This is the left front leg of a patio grill's cart, between an arched foot tube and the bowl. The datum is the floor under the bowl's centre: x to the right, y rearward, z up, in mm.

1. Below, it is welded onto a round foot tube, 40 outside. The tube's centre line passes x −100, y −205.5, z 42, and slopes 4 degrees there, rising toward the middle. A 7 mm drain hole runs through the foot under the leg's centre, from crown to underside.
2. Above, it is welded under a flat plate at z 657.5, centred on x −100, y −102.6. The nearest nut's edge is 30 behind that centre.
3. A 5 mm shelf rod along y enters from behind at x −104, z 367, and ends at y −167. Its other end lies in a like hole in the rear leg, just short of that leg's far wall. It must not be able to drop out.
4. A clip for the mains cord is riveted to the outer side at z 495, with a 4 mm rivet.
5. It may have to carry 190 N alone on uneven ground.
6. It lives outdoors, and 60,000 are needed a year.

The two ends lie in one plane that leans 9.5 degrees, with no sideways offset, so a straight tube does it and no bending is needed. I take 40 × 1.2 mm steel tube, the same diameter as the foot, so that the two meet in a full saddle. The saddle's ears would run out to feather edges at the foot's sides. I trim them 8 mm above the foot's centre line, which leaves the whole wall there to weld to.

The top is cut level, 9.5 degrees off square, to sit flat under the plate.

If the foot could slide freely, the lean would bend the top with 190 N × 106 mm over 1,378 mm³: 15 MPa. The tube is far from its limit.

Two holes remain. One of 5.8 mm, in the rear wall only, takes the shelf's rod. The far wall stops the rod forward and the rear leg's far wall stops it rearward, so it stays captive. One of 4.25 mm in the outer side takes the clip's rivet.

A plain saddle would not drain fully. The foot's hole opens at its crown, so water that gets in past the rod and runs down the rear wall could stand up to 14 mm deep behind it, on bare steel. A half-round notch of 5 mm radius in the lower edge of the rear ear lets it out, and the weld leaves the notch open. Its top is 2.8 mm clear of the foot; a radius of 3 mm would leave 1.8 mm, which the ends of the weld could close. The front flange of the cart's base passes 1.5 mm behind the leg there, so the water can run down between them. The leg is sawn, coped, notched and drilled before welding, and powder-coated with the foot.

The part in FreeCAD (millimetres):

```python
"""Left front leg, drawn upright.

The origin is where its axis meets the foot's centre line, and z runs up the leg, which leans 9.5 degrees rearward in the cart.
"""

import FreeCAD as App
import Part
from FreeCAD import Vector
from math import asin, cos, degrees, radians, sqrt, tan

FLOOR_Z = 660
CORD_CLIP_Z = 480
TUBE_D, TUBE_WALL, LEAN, PLATE_T = 40, 1.2, 9.5, 2.5
FOOT_R = 1500
FOOT_X = 270
CAP_L = 48
LEG_X = 100
FOOT_ANGLE = degrees(asin(FOOT_X / FOOT_R))
FOOT_Z = sqrt((TUBE_D / 2) ** 2 + (CAP_L ** 2 - (TUBE_D / 2) ** 2) * (FOOT_X / FOOT_R * cos(radians(LEAN))) ** 2)  # the end caps of the foot tube touch the floor
FRONT_Y = -209
FRONT = App.Placement(Vector(0, FRONT_Y, FOOT_Z), App.Rotation(Vector(1, 0, 0), -LEAN))
LEG_TOP = FLOOR_Z - PLATE_T
SHELF_Z = 367
SHELF_ROD = 5
SHELF_FRONT_X = 104
SHELF_HOLE = 5.8
NOTCH_R = 5


def drill(place, d, depth):
    """A cutter along z of the place, as deep as given to both sides."""
    cutter = Part.makeCylinder(d / 2, 2 * depth)
    cutter.Placement = place * App.Placement(Vector(0, 0, -depth), App.Rotation())
    return cutter


def front_leg_y(z):
    return FRONT_Y + (z - FOOT_Z) * tan(radians(LEAN))


def on_foot(x):
    """On the foot tube's centre line, in the plane of the front legs: x runs along it."""
    return (
        App.Placement(Vector(0, 0, -FOOT_R * cos(radians(FOOT_ANGLE))), App.Rotation())
        * App.Placement(Vector(0, 0, 0), App.Rotation(Vector(0, 1, 0), degrees(asin(x / FOOT_R))))
        * App.Placement(Vector(0, 0, FOOT_R), App.Rotation())
    )


CLIP_RIVET = FRONT * App.Placement(
    Vector(-LEG_X - TUBE_D / 2, 0, CORD_CLIP_Z), App.Rotation(Vector(0, 1, 0), -90)
)

LEG_FOOT, COPE_Z = on_foot(LEG_X).Base.z, 8

side = -1

# Where a rod of the shelf enters the leg; z points out of the leg
shelf_hole = App.Placement(
    Vector(side * SHELF_FRONT_X, front_leg_y(SHELF_Z) + TUBE_D / 2, SHELF_Z + (SHELF_HOLE - SHELF_ROD) / 2),
    App.Rotation(Vector(1, 0, 0), -90),
)

own = (FRONT * App.Placement(Vector(side * LEG_X, 0, LEG_FOOT), App.Rotation())).inverse()
cope = own * FRONT * on_foot(side * LEG_X) * App.Placement(Vector(0, 0, 0), App.Rotation(Vector(0, 1, 0), 90))
notch = App.Placement(Vector(0, TUBE_D / 2, COPE_Z), App.Rotation(Vector(1, 0, 0), -90))  # in the middle of the rear ear's lower edge

above_top = Part.makeBox(600, 600, 100)
above_top.Placement = own * App.Placement(Vector(-300, -300, LEG_TOP), App.Rotation())

leg = Part.makeCylinder(TUBE_D / 2, LEG_TOP, Vector(0, 0, COPE_Z))
leg = leg.cut(Part.makeCylinder(TUBE_D / 2 - TUBE_WALL, LEG_TOP, Vector(0, 0, COPE_Z)))
leg = leg.cut(above_top)
leg = leg.cut(drill(cope, TUBE_D, 24))  # the cope for the foot
leg = leg.cut(drill(notch, 2 * NOTCH_R, 4))  # the drain notch, which the weld leaves open
leg = leg.cut(drill(own * shelf_hole, SHELF_HOLE, 6))  # the shelf's hole
leg = leg.cut(drill(own * CLIP_RIVET, 4.25, 4))  # the cord clip's rivet

result = leg
Part.show(result)
```
